- Sits between a drone's motor and its propeller and turns with them at up to 6,200 rpm.
- Datum: flat top of the motor's cap, 19 mm across. A 4 mm shaft stands 4.5 mm above it. Either side of the shaft is an M3 thread, 5 mm deep, 12 mm apart.
- Propeller hub: 3.5 mm thick, with a 4 mm centre hole and two 3.1 mm screw holes, also 12 mm apart. A 1.5 mm washer goes under the screw heads.
- The propeller must come off from above without loosening the adapter, and it must run true.
- Load: 28 N of lift, 0.55 N m of torque.
- The hub's seat may be up to 30 mm above the cap.
- 200 a year, in salt air.

Running true matters most, so the adapter is turned from 6061-T6. A 4 mm bore, 6 mm deep, sits on the motor's shaft, and a 4 mm pilot on top centres the propeller.

Both screw pairs are 12 mm apart, so in line the way in to the lower pair would cut away the upper pair's threads. I turn them 90 degrees to each other. The lower pair sits in two milled flutes, 6 mm wide and open to the top, where a key reaches it once the propeller is off. The torque puts 0.55 N m / 12 mm = 46 N on each screw of a pair, even without friction.

The foot is 8 mm thick, so an M3 x 12 screw goes 4 mm into the cap. The head is 7.5 mm thick and holds threads 6.8 mm deep. A 12 mm waist between them saves mass. From the cap to the propeller's seat it measures 23 mm.

Bare 6061 pits in salt air, soonest where it touches steel screws and the steel shaft, so the adapter is anodised and sealed once it is machined. A film 10 µm thick narrows the bore by about 0.01 mm, so the bore is cut to 4.01 mm first. The pilot grows as much, from 3.95 to 3.96 mm, and still enters the propeller's 4 mm hole.

The model, in build123d:

```python
"""Propeller adapter. Two screws, in flutes across the propeller, hold it on the motor's cap."""

from build123d import *

M3, M3_CLEAR, M3_SPOTFACE = 3, 3.4, 6
MOUTH = 0.3  # lead-in of small bores and pilots
CAP_BOSS_D = 19
CAP_SCREW_SPAN = 12
SHAFT_D = 4
BORE_D = SHAFT_D + 0.01  # as cut; anodising, 0.01 thick and sealed, narrows it to the shaft's size
ADAPTER_H = 23
ADAPTER_FOOT_H, ADAPTER_WAIST_D, ADAPTER_WAIST, ADAPTER_HEAD_D, ADAPTER_HEAD_Z = 8, 12, (9.5, 13.5), 18, 15.5
ADAPTER_HOLE_DEPTH, ADAPTER_PILOT_DEPTH, PILOT_D, PILOT_L = 6.8, 6, 4, 3
PROP_SCREW_SPAN = 12
DOWN = (Align.CENTER, Align.CENTER, Align.MAX)
SIGNS = (-1, 1)


def turned(profile):
    """A half section of (radius, height) corners, for a revolve about z."""
    with BuildSketch(Plane.XZ) as section:
        with BuildLine():
            Polyline(profile, close=True)
        make_face()
    return section.sketch


def adapter_profile():
    pilot = (PILOT_D - 0.05) / 2
    return [(0, 0), (CAP_BOSS_D / 2, 0), (CAP_BOSS_D / 2, ADAPTER_FOOT_H - 0.5), (CAP_BOSS_D / 2 - 0.5, ADAPTER_FOOT_H), (ADAPTER_WAIST_D / 2, ADAPTER_WAIST[0]),
            (ADAPTER_WAIST_D / 2, ADAPTER_WAIST[1]), (ADAPTER_HEAD_D / 2, ADAPTER_HEAD_Z), (ADAPTER_HEAD_D / 2, ADAPTER_H), (pilot, ADAPTER_H),
            (pilot, ADAPTER_H + PILOT_L - MOUTH), (pilot - MOUTH, ADAPTER_H + PILOT_L), (0, ADAPTER_H + PILOT_L)]


with BuildPart() as adapter:
    revolve(turned(adapter_profile()), Axis.Z)
    with Locations(Plane((0, 0, 0), z_dir=(0, 0, -1))):
        CounterSinkHole(BORE_D / 2, BORE_D / 2 + MOUTH, ADAPTER_PILOT_DEPTH, 90)
    with BuildSketch(Plane.XY.offset(ADAPTER_FOOT_H)):
        with Locations(*[(0, s * CAP_SCREW_SPAN) for s in SIGNS]):
            SlotCenterToCenter(CAP_SCREW_SPAN, M3_SPOTFACE, 90)
    extrude(amount=ADAPTER_H, mode=Mode.SUBTRACT)
    with Locations(*[(0, s * CAP_SCREW_SPAN / 2, ADAPTER_FOOT_H) for s in SIGNS]):
        Hole(M3_CLEAR / 2, ADAPTER_FOOT_H)
    with Locations(*[(s * PROP_SCREW_SPAN / 2, 0, ADAPTER_H) for s in SIGNS]):
        Cylinder(M3 / 2, ADAPTER_HOLE_DEPTH, align=DOWN, mode=Mode.SUBTRACT)

result = adapter.part
```
